A robot's rigid shin is a hollow shell in two halves round a steel post. The front half locates itself on the post; the back half needs a piece inside that bears on the post from behind, so that the closed shin can't shift forward.

Datum: the post's axis, heights from the floor.
- Post: 30 mm square.
- The calf's inner face, on the middle line, lies 92 mm behind the axis at a height of 345 mm, 89 mm at 400 and 72 mm at 478.
- Two flat formers at 345 to 353 and 470 to 478 mm have slots 30.2 mm wide, open to the rear. They are glued into the front half, and the back half is screwed to both. The piece passes through them.
- It is fixed in the ABS back half and comes off with it for service.
- Load: pushes and knocks by hand. Indoors.
- 400 a year.

A flat rib on the shin's middle line does this with one cut. It is routed from 8 mm ABS sheet, the shell's own material, so it bonds well to the calf. A laser would melt and char the edge, and ABS gives off hydrogen cyanide under it. The thickness gives the glue a broad edge and still leaves 11 mm on each side in the formers' slots.

The front edge is straight and stands 15.1 mm behind the axis, 0.1 mm off the post. The rear edge follows the calf with 0.2 mm for glue. The rib is 133 mm high, from the underside of the lower former to the top of the upper one, so it steadies the shell along its whole screwed length.

A push squeezes the rib between post and calf, and its middle can go: a slot 36 mm wide and 109 mm long leaves 12 mm at the front, top and bottom. A push also bends the strip behind the slot, which is 25 mm deep at mid-height but only 16 mm near the top. The worst place is 26 mm below the slot's upper end, where the strip is 18 mm deep: 300 N there, on a span of 109 mm, make 5.9 N m, and in 8 x 18 mm that is 14 MPa, about a third of what ABS bears.

The part in build123d (millimetres):

```python
"""Shin rib. Glued upright in a shin's back half, it bears on the post from behind; x to the rear, y up from the floor. The post's axis lies at x = 0, z = 4."""

import math
from functools import cache
from build123d import *

BACK = 1
WALL = 2.5
GLUE = 0.2  # bond line
DRAFT = 1.5
SHIN = ((205, -66, 66, 66, 79, 2.3, 2.2), (270, -67, 67, 66, 84, 2.3, 2.2), (330, -70, 70, 68, 95, 2.3, 2.2), (400, -71, 71, 74, 92, 2.3, 2.2),
        (465, -68, 68, 86, 78, 2.3, 2.2), (515, -64, 64, 94, 68, 2.3, 2.2), (552, -64, 64, 95, 67, 2.3, 2.2))
POST = 30
FORMER_T = 8
SHIN_FORMER_Z = 345
KNEE_FORMER_Z = 470
FORMER_RIM = 12


def tan(degrees):
    return math.tan(math.radians(degrees))


def upward(edges):
    face = Face(Wire(edges))
    return face if face.normal_at().Z > 0 else -face


def arcs(points):
    """A chain of arcs through an odd number of points."""
    return [Edge.make_three_point_arc(*points[k:k + 3]) for k in range(0, len(points) - 2, 2)]


@cache
def blend(rows):
    """The row at any share of the way through rows, on curves that never overshoot them."""
    rows = [(*r, 0)[:8] for r in rows]
    steps = [math.hypot(b[0] - a[0], max(abs(v - u) for u, v in zip(a[1:5], b[1:5]))) for a, b in zip(rows, rows[1:])]
    rates = [[(v - u) / h for u, v in zip(a, b)] for a, b, h in zip(rows, rows[1:], steps)]
    slopes = [rates[0], *([2 * p * q / (p + q) if p * q > 0 else 0 for p, q in zip(a, b)] for a, b in zip(rates, rates[1:])), rates[-1]]

    def row(share):
        way, k = share * sum(steps), 0
        while k < len(steps) - 1 and way > steps[k]:
            way, k = way - steps[k], k + 1
        t, h = way / steps[k], steps[k]
        return [(1 + 2 * t) * (1 - t) ** 2 * a + t * (1 - t) ** 2 * h * p + t * t * (3 - 2 * t) * b + t * t * (t - 1) * h * q for a, b, p, q in zip(rows[k], rows[k + 1], slopes[k], slopes[k + 1])]

    return row


def skin_spot(rows, side, share, turn):
    """A point of the front or back skin; turn runs from 0 to pi between its two partings."""
    along, low, high, front, back, full_front, full_back, slant = blend(rows)(share)
    deep, n = (back, full_back) if side == BACK else (front, full_front)
    if 0 < turn < math.pi:
        r = (abs(math.cos(turn)) ** n + math.sin(turn) ** n) ** (-1 / n)
        wide, out = r * math.cos(turn), r * math.sin(turn) * deep
    else:
        wide, out = (1, turn * deep) if turn <= 0 else (-1, (math.pi - turn) * deep)
    across = wide * ((high - low) / 2 - tan(DRAFT) * out)
    return (low + high) / 2 + across, side * out, along + slant * across


def under_skin(rows, side, share, turn, wall):
    """The point that lies wall under the skin, the way along the link there, and the outward normal."""
    step = 0.004
    ahead, behind, left, right = (skin_spot(rows, side, share + i * step, turn + j * step) for i, j in ((1, 0), (-1, 0), (0, 1), (0, -1)))
    along = Vector(*(a - b for a, b in zip(ahead, behind)))
    normal = Vector(*(a - b for a, b in zip(left, right))).cross(along).normalized() * side
    return Vector(skin_spot(rows, side, share, turn)) - normal * wall, along, normal


def reaching(rows, side, turn, wall, beyond):
    """Where the line of the skin at turn first passes the test beyond."""
    low, high = 0, 1
    for _ in range(18):
        share = (low + high) / 2
        found = under_skin(rows, side, share, turn, wall)
        low, high = (low, share) if beyond(found[0]) else (share, high)
    return found


low, high, near = SHIN_FORMER_Z, KNEE_FORMER_Z + FORMER_T, (POST + GLUE) / 2
spots = [reaching(SHIN, BACK, math.pi / 2 + 0.05, WALL + GLUE, lambda p: p.Z > low + (high - low) * k / 6)[0] for k in range(7)]
calf = [Vector(p.Y, p.Z) for p in spots]
corners = [calf[-1], Vector(near, calf[-1].Y), Vector(near, calf[0].Y), calf[0]]
with BuildPart() as rib:
    with BuildSketch():
        add(upward(arcs(calf) + [Edge.make_line(a, b) for a, b in zip(corners, corners[1:])]))
        with Locations((near + FORMER_RIM + 18, (low + high) / 2)):
            SlotOverall(high - low - 2 * FORMER_RIM, 36, 90, mode=Mode.SUBTRACT)
    extrude(amount=FORMER_T)

result = rib.part
```
